When a transfer switch opens, a crank strikes a steel stop ring sideways with an estimated 2.6 kN, and this part holds that ring on the frame. The ring is 7.9 mm across and 3.5 thick, with a 5 mm bore that widens to 6.6 in a countersink 0.8 deep on its outer face; it lies on a 2.5 mm steel cheek with a 5 mm hole. The crank runs 1 mm off the cheek and reaches past the ring's outer face. A moving link passes 4.3 mm outside the cheek. On the cheek's inner side a latch swings to within 4.3 mm of the hole's axis. The joint must stay tight for 6,000 blows without service; 10,000 a year are to be made.

A screw could shake loose under repeated blows, so the ring is riveted on for good. Cold-heading steel C10C is soft enough to upset and comes off the header with its head formed; zinc plating follows before riveting.

The 5 mm shank fills both holes. In shear it sees 2,600 / 19.6 = 132 MPa. The blow also tips the ring, as it lands 2.25 mm off the cheek on average: 2,600 x 2.25 = 5,850 Nmm. The ring bears on its edge, 3.9 mm from the axis, so the shank has to hold at least 5,850 / 3.9 = 1,500 N, or 76 MPa in tension. Together that is √(76² + 3 x 132²) = 241 MPa. Annealed C10C yields at about 200 MPa and drawn wire at about 300, so the rivet is headed from drawn wire and not annealed afterwards. That leaves little in hand, and whether the joint stays tight for 6,000 blows is still to be tried. The head inside the cheek is 7 mm across and 2.5 high, which leaves 0.8 mm to the swinging latch.

The outer end is the tight one. Cheek and ring together are 6 mm thick, which leaves 0.8 mm to the passing link. A raised rivet head 0.7 high would leave only 0.1. The shank is therefore upset into the ring's countersink and stands out just 0.2, so 0.6 mm stays free.

The part in build123d (millimetres):

```python
"""Stop rivet, drawn as riveted. z = 0 lies on the cheek's inner face, under the head; the ring's side points down."""

from build123d import *

SHEET = 2.5
PIN = 5
RING_HIGH = 3.5
RING_SINK = 0.8


def outline(*corners):
    """A polygon; a third number rounds that corner."""
    points = [c[:2] for c in corners]
    if sum(a[0] * b[1] - a[1] * b[0] for a, b in zip(points, points[1:] + points[:1])) < 0:
        points.reverse()
    with BuildSketch() as s:
        Polygon(*points, align=None)
        for a, b, radius in (c for c in corners if len(c) == 3):
            fillet(s.vertices().sort_by_distance((a, b, 0))[0], radius)
    return s.sketch


ADD = Mode.ADD


def revolve_z(*profile, mode=ADD):
    """The profile is in (radius, height)."""
    revolve(outline(*profile).moved(Plane.XZ.location).faces(), Axis.Z, mode=mode)


def ring_tenon():
    """Passes through the cheek and a stop ring, and is riveted into the ring's countersink."""
    grip = SHEET + RING_HIGH
    return [(0, -grip - 0.2), (PIN / 2, -grip - 0.2), (PIN / 2 + RING_SINK, -grip), (PIN / 2, RING_SINK - grip), (PIN / 2, 0)]


def pin_end(diameter, at):
    return [(diameter / 2, at - 0.3), (diameter / 2 - 0.3, at), (0, at)]


def round_piece(*profile):
    with BuildPart() as p:
        revolve_z(*profile)
    return p.part


result = round_piece(*ring_tenon(), (3.5, 0), *pin_end(7, 2.5))
```
